Sheet-metal covers stand well clear of a machine's granite beam, and this part bridges the distance. The granite has M6 inserts, threaded 16 mm deep; the inner face of the 2 mm sheet is 98 mm in front of it. The sheet is held by an M6 × 12 button screw from outside. Allow 50 N across the outer end, from a cover's weight and from people pushing on it. It has to be tightened in a narrow space, and it must not turn loose when the cover is taken off for service. Four per machine, 240 a year.

A round bar with a stud at one end and a thread at the other does this in one piece. It is turned from 12 mm free-cutting steel, 98 mm long under the sheet.

The M6 stud is 10 mm long, with a relief behind the thread so that the shoulder seats flat on the stone. That shoulder matters: 50 N × 98 mm is 4,900 N·mm. With 820 N of screw tension the bar would just tip over its rim, 6 mm from the centre, but the shoulder gapes long before that. For a ring 12 mm outside and 6 mm inside, the lever is 1.9 mm, so about 2,600 N keeps it closed. An M6 gives that too: it is 160 N/mm² in the 4.6 mm relief. The stud then hardly bends. The bar itself gives 0.07 mm.

The outer thread is 16 mm deep; the cover's screw uses 10 mm.

A 4.5 mm cross hole at mid-length takes a tommy bar, so no spanner has to swing round it. Once the cover is on, nobody can reach this hole. So the stud goes in with thread locker and is tightened harder than the cover's screw, so that the screw comes loose first and the bar stays.

The model, in CadQuery:

```python
"""Long standoff."""

import cadquery as cq

PITCH = {3: 0.5, 4: 0.7, 5: 0.8, 6: 1, 8: 1.25, 10: 1.5, 20: 2.5, 24: 3}
CLEAR = {3: 3.4, 4: 4.5, 5: 5.5, 6: 6.6, 8: 9, 10: 11, 20: 22}
TAP_DEPTH = {3: 10, 4: 14, 5: 15, 6: 16, 8: 22, 10: 28}
BEAM_FRONT = -100
SKIN = 2
HOOD_FRONT = -200
STANDOFF, STANDOFF_STUD = 12, 10

LONG_STANDOFF = BEAM_FRONT - HOOD_FRONT - SKIN


def threaded_stem(size, length):
    """A stud under z = 0, with its relief and its chamfer."""
    root, relief = size / 2 - 0.7 * PITCH[size], 2 * PITCH[size]
    return (
        cq.Workplane("XZ")
        .polyline([
            (0, 0),
            (0, -length),
            (root, -length),
            (size / 2, size / 2 - root - length),
            (size / 2, -relief),
            (root, -relief),
            (root, 0),
        ])
        .close()
        .revolve(360, (0, 0, 0), (0, 1, 0))
    )


length = LONG_STANDOFF

# for a tommy bar
cross_hole = (
    cq.Workplane("YZ", origin=(0, 0, length / 2))
    .circle(CLEAR[4] / 2)
    .extrude(STANDOFF, both=True)
)

standoff = (
    cq.Workplane("XY")
    .circle(STANDOFF / 2)
    .extrude(length)
    .faces(">Z")
    .workplane()
    .hole(6, TAP_DEPTH[6])
    .union(threaded_stem(6, STANDOFF_STUD))
    .cut(cross_hole)
)

result = standoff
```
